The connector panel of a robot's base has a spare opening for a connector that some customers add later. Until then something has to close it.

- Opening: 40 × 24 mm with 3 mm corners, in a flat 4 mm steel panel.
- Four M4 threads go through the panel at ±26 mm across and ±16 mm up from the opening's centre.
- Neighbouring fittings leave a field 84 mm wide and 56 mm high, centred on the opening.
- It must keep out dust and splashes to IP54, with liquid gasket on the joint.
- It carries no load beyond a knock or a pushing hand.
- It comes off with a hand tool and leaves no sharp edge.
- 300 a year.

Nothing here needs depth, so a flat piece will do. It is laser-cut from 2 mm DC01 sheet, tumbled to take off the sharp edges, and powder coated. There is no tool to pay for.

At 62 × 44 mm it overlaps the opening by 11 mm at the sides and 10 mm above and below, which gives the gasket a broad, unbroken land. The screw holes are 4.5 mm, and at least 2.75 mm of metal is left between them and the rim. The corners are rounded to 4 mm. With 2 mm of sheet on a 4 mm panel, an M4 × 6 screw uses the whole thread and ends flush behind.

The part in FreeCAD (millimetres):

```python
"""Blanking plate."""

import FreeCAD as App
import Part
from FreeCAD import Vector

CLEAR = {3: 3.4, 4: 4.5, 5: 5.5, 6: 6.6, 8: 9, 10: 11, 16: 18}


def four(u, v, centre=(0, 0)):
    return [(centre[0] + a * u, centre[1] + b * v) for a, b in ((1, 1), (-1, 1), (-1, -1), (1, -1))]


SHEET_T = 2
BLANK_SIZE = (62, 44)
BLANK_SCREWS = four(26, 16)


def screw_holes(points, m):
    return [Part.makeCylinder(CLEAR[m] / 2, SHEET_T + 2, Vector(x, y, -1)) for x, y in points]


size = BLANK_SIZE
screws = BLANK_SCREWS
m = 4

plate = Part.makeBox(size[0], size[1], SHEET_T, Vector(-size[0] / 2, -size[1] / 2, 0))
corners = [e for e in plate.Edges if abs(e.CenterOfMass.z - SHEET_T / 2) < 1e-6]
plate = plate.makeFillet(4, corners)
plate = plate.cut(screw_holes(screws, m))

result = plate
Part.show(result)
```
